In each magazine of a part stocker, one hand movement has to set three upright pins to a new diameter. The pins slide in radial guides 120° apart, from 23.5 to 100.5 mm from the magazine's centre, and each carries a bronze roller 20 mm across and 6 mm high, which begins 1 mm below this part's underside; the part turns on a 10 mm shoulder screw at the centre, whose head clamps it when tightened to 6 N m after setting, between a steel base of 111 mm radius and a loose plate that bears up to 445 N of workpieces. A lifting yoke passes round it at a radius of 113.5 mm, widened to 136 mm within 57° either side of the outward direction, where the operator reads a scale. Coolant drips in; 320 a year.

Three spiral slots in one disc move all pins equally. I choose an even spiral, 77 mm over 95° of turn, so every degree moves the pins 0.81 mm and the scale is evenly divided. The slots are 20.1 mm wide for the rollers. At the largest setting less than half a millimetre of rim would be left outside the roller, so the slots run out through the edge.

The pointer is a tab 32 mm wide, reaching to 130 mm, with a slit to read by. At full swing its corner stands at about 55°, inside the yoke's wide part. The disc itself stays at 111 mm.

The plate is 6 mm thick, as high as the rollers. They stand 1 mm lower, so 5 mm of each bears in its slot, and the loaded plate above doesn't touch them. Aluminium 6061 is light to turn and quick to mill; hard anodising and grease protect the sliding faces. The outline is laser-cut, then spirals and pivot hole are milled in one set-up, held by screws through three 6.6 mm holes.

The part in build123d (millimetres):

```python
"""Scroll plate. Turned by its pointer, it moves the three pins together by their rollers. Slots and sliding faces are greased."""

import math
from build123d import *

UP = (Align.CENTER, Align.CENTER, Align.MIN)
CUT = Mode.SUBTRACT
CLEAR = {3: 3.4, 4: 4.5, 5: 5.5, 6: 6.6, 8: 9, 10: 11, 12: 13.5}  # ISO 273 medium


def polar(radius, bearing):
    return radius * math.sin(math.radians(bearing)), -radius * math.cos(math.radians(bearing))


CHUCK_R = 111
SCROLL_T = 6
PIN_MIN = 23.5
PIN_MAX = 100.5
PIN_ANGLES = (0, 120, 240)
SCROLL_SWING = 47.5
PIN_MID, SCROLL_RISE = (PIN_MIN + PIN_MAX) / 2, (PIN_MAX - PIN_MIN) / (2 * SCROLL_SWING)  # mm a degree
SCROLL_ROLLER = (20, 6)
SPIRAL_W = SCROLL_ROLLER[0] + 0.1
SHOULDER_D = 10
POINTER_W, POINTER_R = 32, 130
SCROLL_TOOLING_HOLES = [polar(80, 175 + a) for a in PIN_ANGLES]


def rod(d, z0, z1, place=Location(), mode=Mode.ADD):
    with Locations(place * Pos(0, 0, z0)):
        Cylinder(d / 2, z1 - z0, align=UP, mode=mode)


def scroll_track():
    """The middle line of a scroll slot, an even spiral; it runs on until the slot opens through the rim."""
    turns = [SCROLL_SWING * k / 12 for k in range(-12, 15)]
    return Edge.make_spline([Vector(*polar(PIN_MID + SCROLL_RISE * turn, 90 + turn)) for turn in turns])


def scroll_blank():
    with BuildPart() as part:
        with BuildSketch():
            Circle(CHUCK_R)
            with Locations((POINTER_R / 2, 0)):
                RectangleRounded(POINTER_R, POINTER_W, 6)
            with Locations((POINTER_R, 0)):
                Rectangle(16, 1.5, mode=CUT)
            with Locations(*SCROLL_TOOLING_HOLES):
                Circle(CLEAR[6] / 2, mode=CUT)
        extrude(amount=SCROLL_T)
    return part.part


with BuildPart() as part:
    add(scroll_blank())
    with BuildSketch():
        with PolarLocations(0, len(PIN_ANGLES)):
            SlotArc(scroll_track(), SPIRAL_W)
    extrude(amount=SCROLL_T, mode=CUT)
    rod(SHOULDER_D, 0, SCROLL_T, mode=CUT)

result = part.part
```
